On a lifting column's fixed tube (152.4 × 50.8 mm, 12.7 mm corners, centred at x 0, y 102.75 from the column's axis), this part holds a lead screw's nut and a two-piece sheet cover that measures 509.6 × 289.6 mm inside, centred on the axis. The nut, 28 mm in body with three M5 screws on a 38 mm circle, stands at (170, 65) and presses down with up to 2.8 kN; a rib welded to the tube supports the part from below at y 93 to 102, out to x 216. Moving stages pass at x ±77, y −67 to 51, with rails and carriages between them and the tube out to x ±62, a yoke at x 112 to 228, y −53 to 30, and cable loops at x −215 to −119, y 54 to 118; a driver must reach screws below at (±100, 122), and 12 parts are needed a year. The part also carries an M8 screw at (225, 105), whose head is the lower limit sensor's target, and an M5 screw at (−244, −60) for the lug that earths it and the cover; the lug's cable loops down at x −202, y −62 to −18.

Most of the middle must stay open for moving things, so the part becomes a plate shaped like a U, open toward −y. It is laser cut from 9.5 mm S235 and welded round the tube with 0.9 mm of play at the sides and the back. Rolled tube may be 1% off its size, which is 1.5 mm on this width, and an opening with only 0.15 mm of play a side would be 1.2 mm too narrow for the widest tube. At 154.2 mm it goes over that one with 0.3 mm to spare. So loose an opening does not place the plate, so a jig holds it true to the column's axis and the nut's bore while it is tacked. Round the narrowest tube the gap is 1.65 mm a side, and the fillet welds' legs are made larger by the gap that they bridge.

The nut sits 94 mm out from the tube's wall. Without the rib, 2.8 kN × 94 mm would bend the 61 mm of plate beside the tube to 285 MPa, above the steel's 235 MPa. The rib therefore takes the load, and the plate spans only the 28 mm between it and the nut's axis. A 28.6 mm bore lets the nut find its place.

Two arms 22 mm wide run along the ends to hold the cover. They clear the yoke by about 5 mm. The cover's M5 threads are tapped into the plate's edges, which saves brackets. Two 18 mm holes let the driver through.

Phosphate covers the plate after welding, with its threads and the face under the earth lug masked.

The model, in FreeCAD:

```python
"""Lower collar. Open to the near side, where the other stages, the yoke and the cable loops pass."""

import math
import FreeCAD as App
import Part
from FreeCAD import Vector

COVER_T = 1.21
PLATE_T = 9.53
PITCH = {3: 0.5, 4: 0.7, 5: 0.8, 6: 1, 8: 1.25, 10: 1.5, 12: 1.75}
CARRIAGE_H = 30


def polar(r, angle, x=0, y=0):
    return x + r * math.cos(math.radians(angle)), y + r * math.sin(math.radians(angle))


def circle(r, count, start=0, x=0, y=0):
    return [polar(r, start + 360 * k / count, x, y) for k in range(count)]


def sideways(x, y, z, heading):
    return Vector(x, y, z), Vector(*polar(1, heading), 0)


STAGE_W = 152.4
STAGE_DEPTH = 50.8
STAGE_R = 12.7
TUBE_PLAY = 0.9  # at the sides and the back: rolled tube may be 1.5 over its width; a jig places the plate for welding
MIDDLE_DEPTH = 38.1
LAND = 1.35
STAGE_STEP = (STAGE_DEPTH + MIDDLE_DEPTH) / 2 + CARRIAGE_H - 2 * LAND
MIDDLE_Y = 31
OUTER_Y = MIDDLE_Y + STAGE_STEP
FOOT_SCREWS = [(x, y) for x in (-100, 100) for y in (55, 122)]
NUT_D = 28
NUT_BOLT_R = 19
NUT_SEAT = NUT_D + 0.6  # the nut finds its place on the screw before it is tightened
STAGE_SCREW_AT = (170, 65)  # lifts the middle stage on the base
BOTTOM_SENSOR_AT = (225, 105)
BASE_EARTH_AT = (-244, -60)
PEDESTAL = (540, 320)
COVER_STEP = 7
OUTER_T = 1.52
COVER_GAUGES = (OUTER_T, COVER_T, COVER_T)


def rounded_wire(points):
    """A closed wire through (x, y) or (x, y, size): a size rounds that corner."""
    runs = []
    for k, (x, y, *rest) in enumerate(points):
        here, size = Vector(x, y, 0), rest[0] if rest else 0
        back, ahead = ((Vector(*points[j % len(points)][:2], 0) - here).normalize() for j in (k - 1, k + 1))
        half = back.getAngle(ahead) / 2
        cut = size / math.tan(half)
        middle = here + (back + ahead).normalize() * (size / math.sin(half) - size) if size else None
        runs.append((here + back * cut, middle, here + ahead * cut))
    edges = []
    for (start, middle, end), (following, _, _) in zip(runs, runs[1:] + runs[:1]):
        if middle is not None:
            edges.append(Part.Arc(start, middle, end).toShape())
        edges.append(Part.LineSegment(end, following).toShape())
    return Part.Wire(edges)


def drill(shape, d, places, depth):
    return shape.cut([Part.makeCylinder(d / 2, depth, at, outward * -1) for at, outward in places])


def tap_blind(shape, m, places, depth):
    shape = drill(shape, m, places, depth)
    return drill(shape, m - PITCH[m], places, depth + 3 * PITCH[m])


def holes(shape, d, points):
    """Round holes through the plate."""
    return shape.cut([Part.makeCylinder(d / 2, PLATE_T, Vector(x, y, 0)) for x, y in points])


def cover_size(step):
    """Outside of one of three nested covers: outer (0), middle (1) or inner (2), which is the one that this plate holds."""
    return [v - 2 * step * COVER_STEP for v in PEDESTAL]


def cover_room(step):
    return [v - 2 * COVER_GAUGES[step] for v in cover_size(step)]


def cover_screws(step, z, sides=(-1, 1)):
    """Screws of the near (-1) and far (1) half of a cover, on the edge of the plate that carries it."""
    x, y = (v / 2 for v in cover_room(step))
    ends = (-1, 1) if step else (-1,)
    return [p for s in sides for p in [sideways(e * (x - 14), s * y, z, 90 * s) for e in (-1, 1)] + [sideways(e * x, s * 110, z, 90 - 90 * e) for e in ends]]


x, y = (v / 2 for v in cover_room(2))
arm, tube, side_end, back = x - 22, STAGE_W / 2 + TUBE_PLAY, OUTER_Y - STAGE_DEPTH / 2 + STAGE_R, OUTER_Y + STAGE_DEPTH / 2 + TUBE_PLAY
outline = rounded_wire([(-x, -y, 5), (-x, y, 5), (x, y, 5), (x, -y, 5), (arm, -y, 3), (arm, 35, 10), (114, 35, 10), (114, 70, 10), (tube, side_end - 6), (tube, back, STAGE_R),
                        (-tube, back, STAGE_R), (-tube, side_end - 6), (-114, side_end - 6, 5), (-114, 122, 10), (-arm, 122, 20), (-arm, -y, 3)])
part = Part.Face(outline).extrude(Vector(0, 0, PLATE_T))
part = holes(part, 18, FOOT_SCREWS[1::2])  # for the driver
part = holes(part, NUT_SEAT, [STAGE_SCREW_AT])
part = holes(part, 5, circle(NUT_BOLT_R, 3, 90, *STAGE_SCREW_AT) + [BASE_EARTH_AT])
part = holes(part, 8, [BOTTOM_SENSOR_AT])
part = tap_blind(part, 5, cover_screws(2, PLATE_T / 2), 10)

result = part
Part.show(result)
```
